A lifting arm has two pin joints in which a swinging end must be kept in the middle of a wider gap. In one, a cylinder's eye 19 mm wide and 56 across sits between plates 70 apart; in the other, a fork 57 wide and 52 across, with bushes of 28 outside diameter in its ears, sits between cheeks 108 apart. Both turn on a 25 mm pin through about 70° in all and need a little side play, and side forces are small. One part should serve both sides of both joints, which makes 160 a year, in a dry, dusty hall.

Both joints leave the same room on each side: (70 - 19) / 2 and (108 - 57) / 2 are both 25.5 mm. So one plain sleeve of 25 mm does for all four places and leaves 0.5 mm a side for free turning.

It is turned from S355 bar and zinc plated. The 25.2 mm bore slides over the pin by hand. The outside is 34 mm, which reaches 3 mm past the fork's 28 mm bushes, so the sleeve bears on the steel ear and can't push a bush out. It also stays well inside the eye's and the fork's outlines. Lead-ins of 0.5 mm at the corners help the pin through.

CAD program (CadQuery, mm):

```python
"""Short sleeve."""

import cadquery as cq

EDGE = 0.5  # lead-in on turned corners
PIN_D = 25
FORK_W = 57
SLEEVE_D = 34
SIDE_PLAY = 0.5
ELBOW_GAP = 108

SHORT_SLEEVE_L = (ELBOW_GAP - FORK_W) / 2 - SIDE_PLAY


def make_short_sleeve():
    return (
        cq.Workplane("XY")
        .circle(SLEEVE_D / 2)
        .circle((PIN_D + 0.2) / 2)
        .extrude(SHORT_SLEEVE_L)
        .edges("%CIRCLE")
        .chamfer(EDGE)
    )


result = make_short_sleeve()
```
